The drive wheel of a factory tow cart runs on two sealed ball bearings, 25 x 52 x 15 mm, and this part holds them on a 10 mm steel plate. Along the axle, from the plate's outer face and positive toward the wheel, the bearings lie from -1 to 14 mm and from 33 to 48 mm. Two spacer rings, each 19 mm long, fill the gap between them: one between the outer rings, one between the inner rings. A gearbox closes the plate's inner side at -10 mm, and the axle's rotating flange begins at 52 mm. The plate has a 62 mm bore and four M8 threads on an 82 mm circle; other screw heads leave a circle of 107 mm free round the bore. The wheel's load acts at 79 mm: 500 N in normal running and 3,000 N at worst, which puts 6.4 kN on the outer bearing. The bearings must go in from the gearbox side and stay put under side thrust. Yearly need: 60.

Both bearings must be in line with each other and square to the plate, so the pilot, flange face and 52 mm bearing seat are turned in one chucking. C45 bar gives a firm seat for the 6.4 kN.

- **Pilot:** 61.97 mm diameter and 9 mm long. It centres in the plate and stops 1 mm short of the gearbox.
- **Flange:** 100 mm across and 12 mm thick, inside the free circle, with four 9 mm holes.
- **Nose:** 66 mm outside, which leaves a 7 mm wall round the outer bearing. It ends at 50 mm, 2 mm clear of the turning flange.
- **Shoulder:** a 2 mm lip with a 46 mm bore stops the outer bearing at 48 mm and lets the axle through.
- **Groove:** 55 mm diameter and 2.15 mm wide, just inboard of the inner bearing. A standard circlip there shuts the set in.

The model, in CadQuery:

```python
"""Bearing housing. Z runs along the axle toward the wheel, from the cart's middle; the plate's outer face is at z = 226."""

import cadquery as cq

CLEAR = {3: 3.4, 4: 4.5, 5: 5.5, 6: 6.6, 8: 9, 10: 11}  # clearance holes by thread
FIT = 0.03  # play of pilots and spigots, taken off the shaft
LEAD_IN = 0.8
MOUNT_T = 10
MOUNT_IN = 216
MOUNT_OUT = MOUNT_IN + MOUNT_T
BEARING_D = 52
BEARING_W = 15
BEARING_AT = (225, 259)
HOUSING_IN, HOUSING_OUT, HOUSING_D, HOUSING_PILOT = 217, 276, 66, 62
HOUSING_FLANGE_D, HOUSING_FLANGE_T, HOUSING_PCD, HOUSING_LIP = 100, 12, 82, 46
BORE_GROOVE = 55
BORE_GROOVE_W = 2.15

pilot, c, seat = (HOUSING_PILOT - FIT) / 2, LEAD_IN, BEARING_D / 2
flange, shoulder, groove = MOUNT_OUT + HOUSING_FLANGE_T, BEARING_AT[1] + BEARING_W, BEARING_AT[0] - BORE_GROOVE_W

housing = (
    cq.Workplane("XZ")
    .polyline([
        (seat + c, HOUSING_IN), (pilot - c, HOUSING_IN), (pilot, HOUSING_IN + c), (pilot, MOUNT_OUT),
        (HOUSING_FLANGE_D / 2, MOUNT_OUT), (HOUSING_FLANGE_D / 2, flange - c), (HOUSING_FLANGE_D / 2 - c, flange),
        (HOUSING_D / 2, flange), (HOUSING_D / 2, HOUSING_OUT - c), (HOUSING_D / 2 - c, HOUSING_OUT),
        (HOUSING_LIP / 2, HOUSING_OUT), (HOUSING_LIP / 2, shoulder), (seat, shoulder), (seat, BEARING_AT[0]),
        (BORE_GROOVE / 2, BEARING_AT[0]), (BORE_GROOVE / 2, groove), (seat, groove), (seat, HOUSING_IN + c)])
    .close()
    .revolve(360, (0, 0), (0, 1))
    .copyWorkplane(cq.Workplane("XY", origin=(0, 0, flange)))
    .polarArray(HOUSING_PCD / 2, 45, 360, 4)
    .hole(CLEAR[8], HOUSING_FLANGE_T)
)

result = housing
```
